Air, carbon dioxide and nitrogen at 2 bar must each pass a solenoid valve and go down into a culture cabinet through its roof, while a fourth valve sends nitrogen forward to an airlock and an unswitched branch feeds nitrogen to other valves on the right. With x from the middle and y forward from the part's rear face, the roof has gas inlets with 4 x 1.5 mm O-rings at x −42, −14 and 14, y 25, and M3 threads at x ±28, y 6 and 34; 20 mm holes in the rear wall, 2 mm behind that face, admit G1/8 tube fittings at the same three x, 10 mm above the roof. Each valve has a 26 x 20 mm foot, ports 10 mm apart from front to rear, the inlet behind, and M3 screws 20 mm apart. Cabinets a year: 150.

Four valves, three inlets and one branch would need a nest of tees, and each joint could leak. One aluminium block, 120 x 40 x 20 mm, replaces them. It is sawn from bar, and every passage is a straight drilling.

The valves stand in a row at 28 mm pitch, which leaves 2 mm between their feet. Each rear G1/8 port leads to a valve's inlet at y 15. The three gas outlets at y 25 run straight down through the block to the roof's O-rings.

Nitrogen has to reach two more places. A 4.2 mm gallery, drilled 46 mm in from the right end, joins its inlet to that of the fourth valve. The gallery's mouth is tapped M5 and serves as the unswitched branch. The fourth valve's outlet stops at mid-height and leaves by a G1/8 port in front.

The valves' M3 threads are blind. Four counterbored 3.4 mm holes take the screws that press the block onto its O-rings.

The model, in CadQuery:

```python
"""Manifold. Here y runs rearward from the rear face, so the brief's y 25 is -25."""

import cadquery as cq

PITCH = {3: 0.5, 4: 0.7, 5: 0.8, 6: 1, 8: 1, 9.73: 0.907, 12: 1.5, 16: 1.5, 20: 1.5}
CLEAR = {3: 3.4, 4: 4.5}
G18 = 9.73  # G1/8 pipe thread, ISO 228
MANIFOLD = (120, 40, 20)
VALVE_X, VALVE_Y, VALVE_PORT, VALVE_SCREW = (-42, -14, 14, 42), -20, 5, 10  # air, carbon dioxide, nitrogen, lock purge
MANIFOLD_SCREWS = [(x, y) for x in (-28, 28) for y in (-34, -6)]


def valve_block(wide, valves, screws, rear, front, gallery):
    """Valves in a row, with G1/8 ports behind and in front of some; a gallery runs in from the right end."""
    _, deep, high = MANIFOLD
    valve_screws = [(x + side, VALVE_Y) for x in valves for side in (-VALVE_SCREW, VALVE_SCREW)]
    body = (
        cq.Workplane("XY")
        .box(wide, deep, high, centered=(True, False, False))
        .translate((0, -deep, 0))
        .copyWorkplane(cq.Workplane("XY", origin=(0, 0, high)))
        .pushPoints(screws)
        .cboreHole(CLEAR[3], 6.5, 1)
        .pushPoints(valve_screws)
        .hole(3, 6)
        .pushPoints(valve_screws)
        .hole(3 - PITCH[3], 7)
        .pushPoints([(x, VALVE_Y + VALVE_PORT) for x in valves])
        .hole(2.4, high / 2)
    )
    for d, length in ((G18, 7.5), (8.8, 9.5), (4, 17)):
        body = (
            body.copyWorkplane(cq.Workplane("ZX"))
            .pushPoints([(high / 2, x) for x in rear])
            .hole(d, length)
            .copyWorkplane(cq.Workplane("XZ", origin=(0, -deep, 0)))
            .pushPoints([(x, high / 2) for x in front])
            .hole(d, length)
        )
    end = cq.Workplane("YZ", origin=(wide / 2, 0, 0))
    for d, length in ((4.2, wide / 2 - gallery), (5, 7)):
        body = body.copyWorkplane(end).pushPoints([(VALVE_Y + VALVE_PORT, high / 2)]).hole(d, length)
    return body


outlets, high = [(x, VALVE_Y - VALVE_PORT) for x in VALVE_X], MANIFOLD[2]
result = (
    valve_block(MANIFOLD[0], VALVE_X, MANIFOLD_SCREWS, VALVE_X[:3], VALVE_X[3:], VALVE_X[2])
    .copyWorkplane(cq.Workplane("XY", origin=(0, 0, high)))
    .pushPoints(outlets[:3])
    .hole(2.4)
    .pushPoints(outlets[3:])
    .hole(2.4, high / 2)
)
```
